An aluminium electronics bottle, 170 mm across and up to 18 kg, rests on two supports on a seabed crawler, each with a 20 mm wide stainless steel strap over the top. Taking the bottle's axis as datum, the mounting face lies 95 mm below it with two M6 threads 204 mm apart, which may be up to 1 mm out of place because they are in a weldment, and the strap's feet come down 8 mm below the axis at the same spacing. The next bottle's axis is 250 mm away, the support stands in sea water, the weldment is of structural steel and carries zinc anodes, and 16 are needed a year.

The support has to hold the bottle without starting corrosion. I use 6061, the bottle's own kind of metal, so the two make no galvanic couple. The stainless strap and screws and the steel frame do make one with the saddle, and would eat it. The frame's zinc anodes guard it only while they have metal contact with it, so the faces that are screwed together stay free of paint, and are closed wet with jointing compound.

It is a block 224 mm wide and 20 mm thick, as wide as the strap, milled from plate with a 170 mm hollow that leaves 10 mm under the bottle. The block stops 8 mm below the axis, so the bottle drops in from above and the strap's feet have flat seats.

Two holes run down through the full 87 mm height. One long M6 screw on each side then clamps strap, saddle and frame together. The holes are 9.5 mm, far over the screw, to take up the error of the welded frame's threads; 12 mm of metal still remains between hole and hollow.

The part in build123d (millimetres):

```python
"""Bottle saddle."""

from build123d import *

BOTTLE_D = 170
SADDLE_L = 224
SADDLE_T = 20
SADDLE_DROP = 95
SADDLE_TOP = -8
SADDLE_SCREWS = 204
NORTH = (0, 1, 0)
BELOW = (Align.CENTER, Align.CENTER, Align.MAX)
BOTH = (-1, 1)


def outline(*points, plane=Plane.XY):
    """A polygon; a third number rounds that corner."""
    with BuildSketch(plane) as sketch:
        with BuildLine():
            Polyline(*[p[:2] for p in points], close=True)
        make_face()
        for x, y, radius in (p for p in points if len(p) > 2):
            fillet(sketch.vertices().sort_by_distance((x, y, 0))[0], radius)
    return sketch.sketch


def drill(spots, out, d, depth):
    """Holes into a face that looks along out."""
    with Locations(*[Plane(spot, z_dir=out) for spot in spots]):
        Cylinder(d / 2, depth, align=BELOW, mode=Mode.SUBTRACT)


with BuildPart() as saddle:
    extrude(outline((-SADDLE_L / 2, -SADDLE_DROP), (SADDLE_L / 2, -SADDLE_DROP), (SADDLE_L / 2, SADDLE_TOP), (-SADDLE_L / 2, SADDLE_TOP)), SADDLE_T / 2, both=True)
    Cylinder(BOTTLE_D / 2, SADDLE_T, mode=Mode.SUBTRACT)
    drill([(i * SADDLE_SCREWS / 2, SADDLE_TOP, 0) for i in BOTH], NORTH, 9.5, SADDLE_DROP)

result = saddle.part
```
